This upright wall separates a wafer carrier from the clean side of a loader. Datum: the loader floor's top and the middle of the carrier; carrier side is outside, clean side inside. Sideways, plus is to the right as seen from the clean side.

A door of 365 × 307 closes an opening centred 549.5 up. Outside, a shelf takes three M6 screws at 0 and ±100, 305 up; it can push up with 240 N. Inside, a door slide 40 wide stands at +214, with M5 screws at +202 and +226, 110 and 546 up. It moves about 6 kg.

An M12 × 1 sensor sits at −200, 443 up. An 8 mm dowel at −129, 719 up, supports the shut door. Three M6 screws come up through the floor at 0 and ±210. There is room to ±280 sideways and 775 upward, where an air filter hangs. We need 20 a year, free of flaking surfaces.

The wall carries light loads but must keep shelf, slide and door in line. I use one aluminium plate, 12 mm thick, 470 mm wide and 763 mm high. Laser cutting makes outline and opening; counterbores and threads follow. The lower edge is cut with 1 mm to spare and milled square to the faces before it is tapped: the wall stands on only 12 mm, and 0.1 mm out of square there would lean its top by 6 mm. It is left unpainted, so no paint can flake.

The opening is 370 × 312 mm, which leaves 2.5 mm all round the door. Beside it remain strips of 50 mm, just wide enough for the 40 mm slide. Above it 57.5 mm remain, enough for the dowel's reamed hole.

Thickness follows from the fastenings. The floor screws enter the lower edge, where M6 leaves 3 mm on each side. The shelf's screw heads are sunk 7 mm on the clean side, out of the way of moving parts, and 5 mm of metal still carries them. The sensor screws directly into the plate.

The part in CadQuery (millimetres):

```python
"""Port plate."""

import cadquery as cq

T = 2  # cover sheet under the frame's beams
PITCH = {5: 0.8, 6: 1}
CLEARANCE = {6: 6.6}
CAP_HEAD = {6: 10}  # across
DOWEL_D = 8

SKIRT_Z = 140
LOADER_Y = 1030
BEAM = 80
BEAM_Z = SKIRT_Z + T + BEAM / 2
BEAM_TOP = BEAM_Z + BEAM / 2
FLOOR_Z = BEAM_TOP + 15
FOUP_X = -440
FOUP_Z = 620
PORT_X, PORT_Z = FOUP_X + 166, FOUP_Z + 166.5  # port door
PORT_PLATE_X = (PORT_X + 1, PORT_X + 13)
DRAWER_H = 26
SHELF_Z = FOUP_Z - 42 - DRAWER_H

# A bought guided slide, between two end caps
DROP_STROKE, DROP_CARRIAGE, DROP_WIDTH = 350, 70, 40
DROP_HALF = (DROP_STROKE + DROP_CARRIAGE) / 2 + 16
OPENER_Y, OPENER_Z = LOADER_Y + 214, 790
DROP_BODY_Z = OPENER_Z - 50 - DROP_STROKE / 2

POD_SENSOR = (LOADER_Y - 200, FOUP_Z + 60)
MAPPER_Z = PORT_Z + 169.5
DOOR_SEAT = (LOADER_Y - 129, MAPPER_Z)  # a dowel in the port plate carries the far side of the shut door


def face(y, z):
    """A workplane on the plate's +x face, with y and z as its axes."""
    return cq.Workplane("YZ", origin=(PORT_PLATE_X[1], y, z))


def tap(body, plane, spacing, count, m, reach):
    """Threads that go two pitches past each screw, and the core drill three more."""
    pitch = PITCH[m]
    return (
        body.copyWorkplane(plane)
        .rarray(*spacing, *count)
        .cboreHole(round(m - pitch, 1), m, reach + 2 * pitch, reach + 5 * pitch)
    )


thickness = PORT_PLATE_X[1] - PORT_PLATE_X[0]
plate = cq.Workplane("XY", origin=(PORT_PLATE_X[0], LOADER_Y, FLOOR_Z)).box(
    thickness, 2 * 235, 1000 - FLOOR_Z, centered=(False, True, False)
)

window = face(LOADER_Y, PORT_Z).rect(2 * 185, 2 * 156).extrude(-thickness).edges("|X").fillet(12)
plate = plate.cut(window)

# Shelf screws, counterbored over the heads
plate = (
    plate.copyWorkplane(face(LOADER_Y, SHELF_Z - 10))
    .rarray(100, 1, 3, 1)
    .cboreHole(CLEARANCE[6], CAP_HEAD[6] + 1, 7)
)

# Foot screws, from below
foot = cq.Workplane("YX", origin=(sum(PORT_PLATE_X) / 2, LOADER_Y, FLOOR_Z))
plate = tap(plate, foot, (210, 1), (3, 1), 6, 20 - 8)

# Drop slide screws
plate = tap(
    plate,
    face(OPENER_Y, DROP_BODY_Z),
    (2 * (DROP_WIDTH / 2 - 8), 2 * (DROP_HALF - 8)),
    (2, 2),
    5,
    25 - 17,
)

plate = plate.copyWorkplane(face(*POD_SENSOR)).hole(12)  # M12 x 1
plate = plate.copyWorkplane(face(*DOOR_SEAT)).hole(DOWEL_D)

# Dimensioned in the machine's coordinates, with its own origin at this point
result = plate.translate((-PORT_PLATE_X[0], -LOADER_Y, -FLOOR_Z))
```
